Please design the shell that closes the cold chamber of a small cooler and keeps damp air out. Inside it falls to −16 °C; the heat sink under it reaches about 53 °C.

Datum: centre of the sink's top face, x across, y to the rear, z up, in mm. The shell stands on that face, 96 x 86, bedded on resin, with M3 threads at (±43, 0). It covers a foam block 72 x 52 x 30 high with 6 mm corner radii. A 20 mm round collar comes up through the middle, its shoulder at z 32. A soft ring, 30 outside, must lie flat on collar and shell together; the housing is at z 37.6.

Wires leave to the rear through three 5 mm slots in the foam, at x −10, 0 and 10, up to z 7.5, 13 and 18.5. They are potted from outside. A cut-out on the sink starts at y 32. We build 250 a year.

A closed box with a lid, lugs and a window is a moulding by nature, but 250 a year doesn't repay a tool. I sinter it from PA12 powder, which needs no draft and stands both temperatures.

Walls and lid are 2 mm. The room inside is 72.6 x 52.6 x 30, 0.3 clear of the foam on each side, and the lid's top comes out at z 32, level with the collar's shoulder, so the ring lies flat. The 2 mm radius round the lid keeps the wall's thickness at that corner. The collar's hole is 21.2, leaving 0.6 all round for the ring to cover.

One window, 25 wide and 18.5 high, takes in all three slots, so the wires are potted in a single pour, and the shell can be lowered over wires already in place.

Two lugs, 10 wide and 4 thick, take the screws. The rear wall ends at y 28.3, 3.7 short of the cut-out.

The model, in FreeCAD:

```python
"""Casing."""

import FreeCAD as App
import Part
from FreeCAD import Vector


def both(half, middle=0):
    return (middle - half, middle + half)


M3_CLEAR = 3.4
LEADS = both(10)
COLLAR_D = 20
FOAM = (72, 52)
FOAM_H = 30
FOAM_R = 6
LEAD_SLOT, LEAD_SLOTS = 5, [(LEADS[0], 7.5), (0, 13), (LEADS[1], 18.5)]  # x and height
CASING_WALL, CASING_PLAY, CASING_EAR, CASING_SCREWS = 2, 0.3, (10, 4), both(43)


def lead_window():
    width = 2 * LEADS[1] + LEAD_SLOT
    return Part.makeBox(width, CASING_PLAY + CASING_WALL, LEAD_SLOTS[2][1], Vector(-width / 2, FOAM[1] / 2, 0))


def outline(more, height):
    length, width = FOAM[0] + 2 * more, FOAM[1] + 2 * more
    block = Part.makeBox(length, width, height, Vector(-length / 2, -width / 2, 0))
    upright = [e for e in block.Edges if e.BoundBox.ZLength > height / 2]
    return block.makeFillet(FOAM_R + more, upright)


def ears():
    x0, x1 = CASING_SCREWS
    r = CASING_EAR[0] / 2
    slot = Part.Wire([
        Part.LineSegment(Vector(x0, -r, 0), Vector(x1, -r, 0)).toShape(),
        Part.Arc(Vector(x1, -r, 0), Vector(x1 + r, 0, 0), Vector(x1, r, 0)).toShape(),
        Part.LineSegment(Vector(x1, r, 0), Vector(x0, r, 0)).toShape(),
        Part.Arc(Vector(x0, r, 0), Vector(x0 - r, 0, 0), Vector(x0, -r, 0)).toShape(),
    ])
    return Part.Face(slot).extrude(Vector(0, 0, CASING_EAR[1]))


height = FOAM_H + CASING_WALL
casing = outline(CASING_PLAY + CASING_WALL, height)
top = [e for e in casing.Edges if e.CenterOfMass.z > height - 0.01]
casing = casing.makeFillet(CASING_WALL, top)
casing = casing.fuse(ears()).removeSplitter()
casing = casing.cut(outline(CASING_PLAY, FOAM_H))
casing = casing.cut(Part.makeCylinder(COLLAR_D / 2 + 0.6, height + 2, Vector(0, 0, -1)))
for x in CASING_SCREWS:
    casing = casing.cut(Part.makeCylinder(M3_CLEAR / 2 + 0.1, CASING_EAR[1] + 2, Vector(x, 0, -1)))
casing = casing.cut(lead_window())

result = casing.removeSplitter()
Part.show(result)
```
